Where the encoder lead leaves a servo motor's cover, this part presses a rubber seal round the lead and onto the cover, to IP55. Heights are from the cover's flat seat, positions from the lead's axis.

- Lead: 5.5 mm, straight up through the seal's 5.1 mm bore.
- Seal: a flange 15.8 × 13.2 mm with round ends, 1 mm thick, to be squeezed to 0.8 mm. On it stands a cone, 10 mm across at height 0.8, narrowing by 6 degrees a side up to 4.8.
- The cone should be squeezed by a fifth to a quarter of its wall, counting the lead's share.
- Screws: four M2 × 6 at the corners of 18.6 × 10.4 mm; the cover's threads are 4.2 mm deep.
- Seat: 26 mm wide, 9.8 mm to the front and 13.9 mm to the rear. Seen from above, facing the rear, its left rear corner is missing: a cover screw's recess takes all that lies both beyond 11.3 mm to the side and beyond 8.2 mm to the rear.
- Height: up to 15 mm.
- 50,000 a year.

The job is a stiff little clamp that sets the rubber's squeeze by its own shape, whatever the screws' torque. I mould it in PA6-GF30.

The plate is 24.5 × 17.5 mm and 4 mm thick, and sits hard on the cover. Its corners are rounded to 2.5 mm, so that it only just reaches the edge of the cover screw's recess. A pocket 0.8 mm deep underneath takes the 1 mm flange, which is therefore squeezed by a fifth. The pocket is 2 mm longer and wider than the flange, so the rubber can spread. Its round-ended outline leaves about 0.8 mm to the screw holes.

The bore has the seal's 6-degree taper but is 0.3 mm smaller in radius. With 0.2 mm from the lead, the cone's wall gives 0.5 mm: a fifth at the foot, where it is 2.45 mm thick, and a quarter at the top. A 12 mm collar, 0.8 mm high, carries the bore up to the cone's end.

Counterbores 1.4 mm deep put 3.4 mm of each screw into the cover.

The model, in CadQuery:

```python
"""Encoder outlet."""

import cadquery as cq

CORE_DRAFT = 3
MOULD_DRAFT = 1
GASKET_GAP = 0.8
HOOD_R = 0.6
OUTLET_W = 24.5
OUTLET_L = 17.5
OUTLET_T = 4
OUTLET_R = 2.5
OUTLET_SCREWS, OUTLET_HOLE, OUTLET_SINK_D, OUTLET_SINK = (18.6, 10.4), 2.3, 4.3, 1.4
OUTLET_COLLAR_D, OUTLET_COLLAR_H = 12, 0.8
GLAND_D = 10
GLAND_TAPER = 6
GLAND_SEAT = (17.8, 15.2)
GLAND_SQUEEZE = 0.3

top, height = OUTLET_T, OUTLET_T + OUTLET_COLLAR_H - GASKET_GAP
mouth = GLAND_D / 2 - GLAND_SQUEEZE

outlet = (
    cq.Workplane("XY")
    .placeSketch(cq.Sketch().rect(OUTLET_W, OUTLET_L).vertices().fillet(OUTLET_R))
    .extrude(OUTLET_T, taper=MOULD_DRAFT)
    .faces(">Z")
    .edges()
    .fillet(0.4)
)
outlet = (
    outlet.copyWorkplane(cq.Workplane("XY", origin=(0, 0, top)))
    .circle(OUTLET_COLLAR_D / 2)
    .extrude(OUTLET_COLLAR_H)
    .faces(">Z")
    .edges()
    .fillet(HOOD_R)
)
outlet = (
    outlet.copyWorkplane(cq.Workplane("XY"))
    .slot2D(*GLAND_SEAT)  # its depth sets the seal's squeeze
    .cutBlind(GASKET_GAP, taper=CORE_DRAFT)
    .copyWorkplane(cq.Workplane("XY", origin=(0, 0, GASKET_GAP)))
    .circle(mouth)
    .cutBlind(height, taper=GLAND_TAPER)
    .copyWorkplane(cq.Workplane("XY", origin=(0, 0, top)))
    .rarray(*OUTLET_SCREWS, 2, 2)
    .cboreHole(OUTLET_HOLE, OUTLET_SINK_D, OUTLET_SINK)
)

result = outlet
```
